A duplex chain turns the head of a welding positioner inside one tip of its arm. This is the inner wall of the removable chain case, which keeps fingers and spatter out.

Datum: the tilt axis and the chain's middle plane.

- The case's rim, of 2 mm sheet, runs round the tip at a radius of 100 mm, then backward along two tangents: one along the arm's top edge, one that falls away from it by 17.1°.
- The chain reaches 34 mm from its middle plane toward the head. Its connecting link stands 5.4 mm further out, on the side away from the head. The head's side begins at 43 mm.
- The sprocket's hub, 124 mm in diameter, passes through the wall on the axis.
- The case must slide off forward, parallel to the arm's top edge, with head and sprocket in place.
- Behind the hub a fixed shield, 126 mm wide, lies in the wall's own plane, parallel to that edge. From 267 mm behind the axis, measured along the chain's centre line, it is 194 mm wide and lies square to that line, which rises forward by 7.3° from the edge.
- Cover at least 250 mm behind the axis.
- 40 a year; no load but knocks.

Only 9 mm lie between chain and head, so the wall is flat sheet, 2 mm of DC01, at 37 to 39 mm. That leaves 3 mm to the chain and 4 mm to the head. The rim is of the same thickness, which suits the stitched weld between them.

A round hole for the hub would trap the case. The wall has an open slot instead, 130 mm wide, which starts in a half circle round the tilt axis and runs out at the back, parallel to the arm's top edge. The case slides off along it. The slot clears the hub by 3 mm and the fixed shield by 2 mm on each side.

The outline follows the inside of the rim: 100 mm radius at the tip, then the two tangents, back to 264 mm behind the axis along the chain's centre line, 3 mm short of the shield's wide part. A strip about 35 mm wide remains above the slot and round its end; the welded rim stiffens it.

The laser cuts everything at once.

The part in CadQuery (millimetres):

```python
"""Case wall. Its slot lets the case slide off forward, along the arm's top edge.

The origin is on the tilt axis, in the face toward the head, 39 mm from the chain's middle plane; z runs toward the chain.
x runs forward along the chain's centre line, which rises by 7.3 degrees from the arm's top edge.
"""

from math import acos, asin, atan2, cos, degrees, hypot, radians, sin
import cadquery as cq

ARM_LENGTH = 1040
SHEET = 2
ROOT_R = 80
TIP_R = 100
KNEE = (672, -226)
CASE_WALL_BACK = -264
CASE_SLOT = 130
CHAIN_ANGLE = 8.4


def polar(r, angle, centre=(0, 0)):
    return (centre[0] + r * cos(radians(angle)), centre[1] + r * sin(radians(angle)))


def touch(point, centre, r, hand):
    """The angle at which a line from point touches the circle; hand 1 goes round it anticlockwise."""
    dx, dy = point[0] - centre[0], point[1] - centre[1]
    return degrees(atan2(dy, dx) + hand * acos(r / hypot(dx, dy)))


TOP_ANGLE = degrees(asin((TIP_R - ROOT_R) / ARM_LENGTH))
CHIN_NORMAL = touch(KNEE, (ARM_LENGTH, 0), TIP_R, 1)
CASE_SLIDE = TOP_ANGLE - CHAIN_ANGLE

top, chin = 90 + TOP_ANGLE - CHAIN_ANGLE, CHIN_NORMAL - CHAIN_ANGLE
ends = [(CASE_WALL_BACK, (TIP_R - CASE_WALL_BACK * cos(radians(a))) / sin(radians(a))) for a in (top, chin)]

slot = (
    cq.Workplane("XY")
    .transformed(rotate=(0, 0, CASE_SLIDE))
    .center(CASE_WALL_BACK, 0)
    .slot2D(-2 * CASE_WALL_BACK + CASE_SLOT, CASE_SLOT)
    .extrude(SHEET)
)

result = (
    cq.Workplane("XY")
    .moveTo(*polar(TIP_R, top))
    .lineTo(*ends[0])
    .lineTo(*ends[1])
    .lineTo(*polar(TIP_R, chin))
    .threePointArc((TIP_R, 0), polar(TIP_R, top))
    .close()
    .extrude(SHEET)
    .cut(slot)
)
```
